- Closes a micro servo's gear room, supports shafts from above and mounts the servo. Datum: middle of the servo's base, z up, mm.
- Joint with the case: z 14.5, outline 20 x 8; a lip 18.36 x 6.36 enters 0.6. Four 1 mm tapping screws at (±8.9, ±2.85) reach z 17.9.
- Frame: top face z 14.5, two 1.7 screws at x ±12.15; room 32 long.
- Output at x -5.9: gear 6.2 across, z 18.4 to 20.2; above it a 4.4 collar with a lug 1.2 wide, 3.1 reach, both to 21.75, pointing to -x at neutral, to be stopped at ±95°. A bush 4.8 x 1 sits from z 21.9; a 3.97 shaft leaves upwards.
- Pins, 0.8: x -1.4 to z 21.8, x 2.5 to z 19.4. Each carries wheels of at most 6.24, up to z 18.15 and 16.9. Pinions: 3.6 to z 20.35, 2.35 to z 18.35.
- Loads: 0.09 N m on the stops, 40 N on the bush, 31 N on the long pin.
- Damp air. 60,000 a year.

Wheels 6.24 mm across in an 8 mm cover decide the walls. Hollows with 0.2 mm of air leave 0.64 mm beside them, against 0.8 mm in the end walls. PBT-GF30, injection moulded, is stiff at that thickness and hardly swells.

Only the output and the last pinion need height, so a 7.9 mm tower and a 5.9 mm boss rise from a shoulder at z 19.3. Small domes cap the blind pin sockets. The long pin enters 1.3 mm, of which 1.1 mm bears between the chamfers: 31 / (0.8 x 1.1) = 35 MPa.

The bush presses into a 4.75 mm seat from below, under a 0.4 mm lip that keeps it from being pushed out. Two posts in the tower meet the lug on 0.87 mm², which gives 38 MPa at 0.09 N m. Their inner faces stand at radius 2.45 mm, 0.25 mm off the collar, so that the bush and the steel core that forms its seat pass between them. At 0.1 mm off the collar the posts would overlap the seat by 0.075 mm and the bush by 0.1 mm: the core would tear them, since glass-filled PBT hardly springs, and the bush would scrape them on its way in.

The mounting lugs are 1 mm thick, 28.6 mm over their arched tips, with 2 mm holes. Screws cut their own thread in 0.85 mm pilots.

CAD program (CadQuery, mm):

```python
"""Top cover."""

from math import cos, radians, sin, tan
import cadquery as cq

CASE_L, CASE_W = 20, 8
CORNER_R, EDGE_R, BLEND_R = 0.5, 0.25, 0.25
UPPER_SEAM = 14.5
SHOULDER = 19.3
WALL = 0.8  # thinner in the tower and beside the wheels
DRAFT = 0.5
END_PLAY = 0.15  # wherever a stack is shut in between two mouldings
LEAD_IN, INSIDE_R = 0.1, 0.2
LUG_SPAN, LUG_T, LUG_SIDE = 28.6, 1, 2.2  # over the tips, thickness, length of the straight side
LUG_HOLE, LUG_PITCH = 2, 24.3
TOWER_D, TOWER_TOP, TOWER_HOLE = 7.9, 23.3, 4.3
TOWER_WALL, TOWER_LIP = 0.7, 0.4
BOSS_D, BOSS_TOP = 5.9, 21.6
LONG_PIP_D, LONG_PIP_TOP = 1.9, 22.4
SHORT_PIP_D, SHORT_PIP_TOP, PIP_R = 1.7, 20.1, 0.5
GATE_MARK_AT, GATE_MARK_D, GATE_MARK_DEPTH, GATE_PIP_D, GATE_PIP_H = (3, -2.2), 2.2, 0.15, 0.7, 0.3
SCREW_X, SCREW_Y = 8.9, 2.85
SCREW_HOLE = 1.1
SCREW_PILOT = 0.85
SCREW_BOSS_D = 2.3
DECK_T = 1.2
CEILING = SHOULDER - WALL
DECK_UNDER = UPPER_SEAM - DECK_T
ROOM_L, ROOM_W = CASE_L - 2 * WALL, CASE_W - 2 * WALL
CORNERS = [(i * SCREW_X, j * SCREW_Y) for i in (-1, 1) for j in (-1, 1)]
PINION_10 = (0.15, 10, 0.45, 1.93, 0)
WHEEL_38 = (0.15, 38, -0.45, 5.87, 0.035)
PINION_9 = (0.2, 9, 0.45, 2.35, 0)
WHEEL_30 = (0.2, 30, -0.45, 6.24, 0.035)
FOURTH_WHEEL = (*WHEEL_30[:4], 0.025)
PINION_15 = (0.2, 15, 0.5, 3.6, 0)
OUTPUT_WHEEL = (0.2, 30, -0.5, 6.2, 0.02)
MESHES = [(PINION_10, WHEEL_38), (PINION_9, WHEEL_30), (PINION_9, WHEEL_30), (PINION_9, FOURTH_WHEEL), (PINION_15, OUTPUT_WHEEL)]
CENTRES = [pinion[0] * (pinion[1] + wheel[1]) / 2 for pinion, wheel in MESHES]
OUTPUT_X = -5.9
LONG_PIN_X = OUTPUT_X + CENTRES[4]
SHORT_PIN_X = LONG_PIN_X + CENTRES[3]
LONG_PIN_L = 8
SHORT_PIN_L = 6
LONG_PIN_Z = 13.8
SHORT_PIN_Z = 13.4
PIN_PAD_H = 0.1
PIN_SOCKET = 0.8
WHEEL_T, LAST_WHEEL_T = 0.6, 1
WHEEL_GAP, TIP_GAP = 0.25, 0.2  # between two wheels that overlap, between a wheel and the case
FAST_GEAR_L, FOURTH_GEAR_L = 2 * (WHEEL_T + WHEEL_GAP), 3.2
BREAK = 0.05
GEAR_1_Z = UPPER_SEAM + PIN_PAD_H
GEAR_2_Z = GEAR_1_Z + WHEEL_T + WHEEL_GAP
GEAR_4_Z = GEAR_2_Z + FAST_GEAR_L
FOOT_FLOOR = 0.6
WASHER_T = 0.2
WASHER_Z = DECK_UNDER + FOOT_FLOOR
SHAFT_Z = WASHER_Z + WASHER_T
OUTPUT_WHEEL_T = 1.8
COLLAR_D = 4.4
GEAR_FROM = GEAR_4_Z + LAST_WHEEL_T + WHEEL_GAP - SHAFT_Z
GEAR_TO = GEAR_FROM + OUTPUT_WHEEL_T
STOP_W = 1.2
STOP_ANGLE = 95
POST_SPAN = 45
POST_GAP = 0.25  # off the collar; the bush and the core of its seat pass between the posts
BUSH_L = 1
BUSH_SEAT = 4.75
BUSH_Z = TOWER_TOP - TOWER_LIP - BUSH_L


def level(z, x=0):
    return cq.Workplane("XY", origin=(x, 0, z))


def cone(x, y, z, r, top_r, height):
    return cq.Solid.makeCone(r, top_r, height, cq.Vector(x, y, z))


def lean(height):
    """How far a drafted wall leans over that height."""
    return height * tan(radians(DRAFT))


def foot_blend(d):
    """The rounded fillet at the foot of a drum that stands on z = 0."""
    ring = cq.Solid.makeTorus(d / 2 + BLEND_R - BREAK / 2, BLEND_R, cq.Vector(0, 0, BLEND_R))
    return level(0).circle(d / 2 + BLEND_R - BREAK).extrude(BLEND_R - BREAK).cut(ring)


def hollow(z, depth):
    """The drafted room of a case part, from its rim at z."""
    return level(z).rect(ROOM_L, ROOM_W).extrude(depth, taper=DRAFT).faces(">Z").edges().fillet(INSIDE_R)


def screw_bosses(z, depth):
    """The drafted bosses in the corners of such a room; they run into its walls."""
    r = SCREW_BOSS_D / 2
    drums = cq.Compound.makeCompound([cone(x, y, z, r, r + lean(depth), depth) for x, y in CORNERS])
    return cq.Workplane(obj=drums).intersect(level(z).rect(ROOM_L + WALL, ROOM_W + WALL).extrude(depth))


cover = (
    level(UPPER_SEAM)
    .placeSketch(cq.Sketch().rect(CASE_L, CASE_W).vertices().fillet(CORNER_R))
    .extrude(SHOULDER - UPPER_SEAM, taper=DRAFT)
    .faces(">Z").edges().fillet(EDGE_R)
)

# mounting lugs with arched ends
x, y = CASE_L / 2 + LUG_SIDE, CASE_W / 2
lugs = (
    level(UPPER_SEAM)
    .moveTo(-x, -y)
    .lineTo(x, -y)
    .threePointArc((LUG_SPAN / 2, 0), (x, y))
    .lineTo(-x, y)
    .threePointArc((-LUG_SPAN / 2, 0), (-x, -y))
    .close()
    .extrude(LUG_T, taper=DRAFT)
)
lug_holes = level(UPPER_SEAM).rarray(LUG_PITCH, 1, 2, 1).circle(LUG_HOLE / 2).extrude(LUG_T)
cover = cover.union(lugs).cut(lug_holes)

# tower over the output gear, boss over the last pinion, and a domed pip over each gear pin
for x, d, top, edge in ((OUTPUT_X, TOWER_D, TOWER_TOP, EDGE_R), (LONG_PIN_X, BOSS_D, BOSS_TOP, EDGE_R),
                        (LONG_PIN_X, LONG_PIP_D, LONG_PIP_TOP, PIP_R), (SHORT_PIN_X, SHORT_PIP_D, SHORT_PIP_TOP, PIP_R)):
    drum = cq.Workplane(obj=cone(x, 0, CEILING, d / 2, d / 2 - lean(top - CEILING), top - CEILING))
    cover = cover.union(drum.faces(">Z").edges().fillet(edge))

# blends round the feet of tower and boss, as far as the shoulder is flat
flat = level(SHOULDER).rect(CASE_L - 2 * (EDGE_R + BREAK), CASE_W - 2 * (EDGE_R + BREAK)).extrude(BLEND_R)
blends = (
    foot_blend(TOWER_D).translate((OUTPUT_X, 0, SHOULDER))
    .union(foot_blend(BOSS_D).translate((LONG_PIN_X, 0, SHOULDER)))
    .intersect(flat)
)
cover = cover.union(blends)

# sunk gate mark with its pip
gate = (*GATE_MARK_AT, SHOULDER - GATE_MARK_DEPTH)
cover = cover.cut(cone(*gate, GATE_MARK_D / 2 - BREAK, GATE_MARK_D / 2, GATE_MARK_DEPTH))
cover = cover.union(cq.Workplane(obj=cone(*gate, GATE_PIP_D / 2, GATE_PIP_D / 4, GATE_PIP_H)))

# gear room with a screw boss in each corner
high = CEILING - UPPER_SEAM
cover = cover.cut(hollow(UPPER_SEAM, high)).union(screw_bosses(UPPER_SEAM, high))
cover = cover.cut(level(UPPER_SEAM).pushPoints(CORNERS).circle(SCREW_PILOT / 2).extrude(high))
for x, y in CORNERS:
    cover = cover.cut(cone(x, y, UPPER_SEAM, SCREW_HOLE / 2, SCREW_PILOT / 2, 2 * LEAD_IN))

tower_r, boss_r, wheel_r = TOWER_D / 2 - TOWER_WALL, BOSS_D / 2 - WALL, WHEEL_30[3] / 2 + TIP_GAP
# rooms in tower and boss, and hollows in the side walls for the wheels; the output gear passes the screw bosses
for x, r, start, top in ((OUTPUT_X, tower_r, UPPER_SEAM, BUSH_Z), (LONG_PIN_X, boss_r, CEILING, BOSS_TOP - WALL),
                         (LONG_PIN_X, wheel_r, UPPER_SEAM, CEILING), (SHORT_PIN_X, wheel_r, UPPER_SEAM, CEILING)):
    cover = cover.cut(cone(x, 0, start, r + lean(CEILING - start), r - lean(top - CEILING), top - start))

# two posts that the output's lug meets
post_z = SHAFT_Z + GEAR_TO + WHEEL_GAP
far = (TOWER_D * cos(radians(POST_SPAN)), -TOWER_D * sin(radians(POST_SPAN)))
sector = (
    level(post_z, OUTPUT_X)
    .polyline([(0, -STOP_W / 2), far, (TOWER_D, -STOP_W / 2)])
    .close()
    .extrude(BUSH_Z - post_z)
)
post = (
    level(post_z, OUTPUT_X)
    .circle(tower_r + TOWER_WALL / 2)
    .circle(COLLAR_D / 2 + POST_GAP)
    .extrude(BUSH_Z - post_z)
    .intersect(sector)
    .rotate((OUTPUT_X, 0, 0), (OUTPUT_X, 0, 1), 180 - STOP_ANGLE)
)
cover = cover.union(post).union(post.mirror("XZ"))

# seat of the bush, hole for the spline, and sockets of the gear pins
cover = cover.cut(level(BUSH_Z, OUTPUT_X).circle(BUSH_SEAT / 2).extrude(BUSH_L))
cover = cover.cut(level(BUSH_Z, OUTPUT_X).circle(TOWER_HOLE / 2).extrude(TOWER_TOP - BUSH_Z))
long_mouth = GEAR_4_Z + FOURTH_GEAR_L + END_PLAY
cover = cover.union(level(long_mouth, LONG_PIN_X).circle(LONG_PIP_D / 2).extrude(BOSS_TOP - WALL - long_mouth))
for x, mouth, end in ((LONG_PIN_X, long_mouth, LONG_PIN_Z + LONG_PIN_L), (SHORT_PIN_X, CEILING, SHORT_PIN_Z + SHORT_PIN_L)):
    cover = cover.cut(level(mouth, x).circle(PIN_SOCKET / 2).extrude(end + END_PLAY - mouth))
    cover = cover.cut(cone(x, 0, mouth, PIN_SOCKET / 2 + LEAD_IN, PIN_SOCKET / 2, LEAD_IN))

result = cover
```
